- Two of these stand side by side inside a robot's head and hold a ceiling-marker sensor up under the crown.
- Below: a 4 mm plate on the neck, with a countersunk M4 x 12 screw from underneath. Above: a 2 mm plate with an M4 x 8 screw from on top. The plates' facing sides are 315 mm apart.
- The rods' axes are 33 mm either side of the neck's axis. The sensor, 44 mm wide, hangs between them and leaves 11 mm from each axis.
- They carry about 0.4 kg with the removable cap. Someone fitting the cap may push sideways with 20 N at the top; the sensor should barely move.
- 400 a year, out of sight.

A push from front or back is the hard case, because both rods then bend as plain cantilevers. Each takes 10 N at 315 mm, or 3.2 N m. A 12 mm round bar in aluminium 6061-T6 sees 19 MPa and gives by 1.5 mm, and it stays 5 mm clear of the sensor.

The diameter also helps the joints. The rod stands on its end face, 6 mm from axis to rim, so the M4 screw has to hold 3.2 N m / 6 mm, or about 530 N, which its tightening covers.

Nothing else needs shaping, but the ends must be square: 0.1 mm out across the 12 mm face would lean the rod by 2.6 mm at the top. So the bar is sawn a little long, faced in the lathe to 315 mm and tapped M4 at both ends, 12 mm deep. The screws reach in by 8 and 6 mm, and as both ends are alike the rod can't be fitted the wrong way up.

The part in CadQuery (millimetres):

```python
"""Sensor rod."""

import cadquery as cq

ROD_D = 12
ROD_L = 315
PITCH = {3: 0.5, 4: 0.7, 5: 0.8, 6: 1, 8: 1.25}
CORE = {3: 2.5, 4: 3.3, 5: 4.2, 6: 5, 8: 6.8}


def tapped(m, thread):
    """What drill and tap take away; depths run to the drill's point."""
    d = CORE[m]
    r, point = d / 2, 0.3 * d
    depth = thread + 3 * PITCH[m] + 0.3 * m
    return (
        cq.Workplane("XZ")
        .polyline([(0, -0.5), (m / 2, -0.5), (m / 2, thread), (r, thread), (r, depth - point), (0, depth)])
        .close()
        .revolve(360, (0, 0, 0), (0, 1, 0))
    )


bore = tapped(4, 12)

rod = (
    cq.Workplane("XY")
    .circle(ROD_D / 2)
    .extrude(ROD_L)
    .cut(bore)
    .cut(bore.rotate((0, 0, 0), (1, 0, 0), 180).translate((0, 0, ROD_L)))
)

result = rod
```
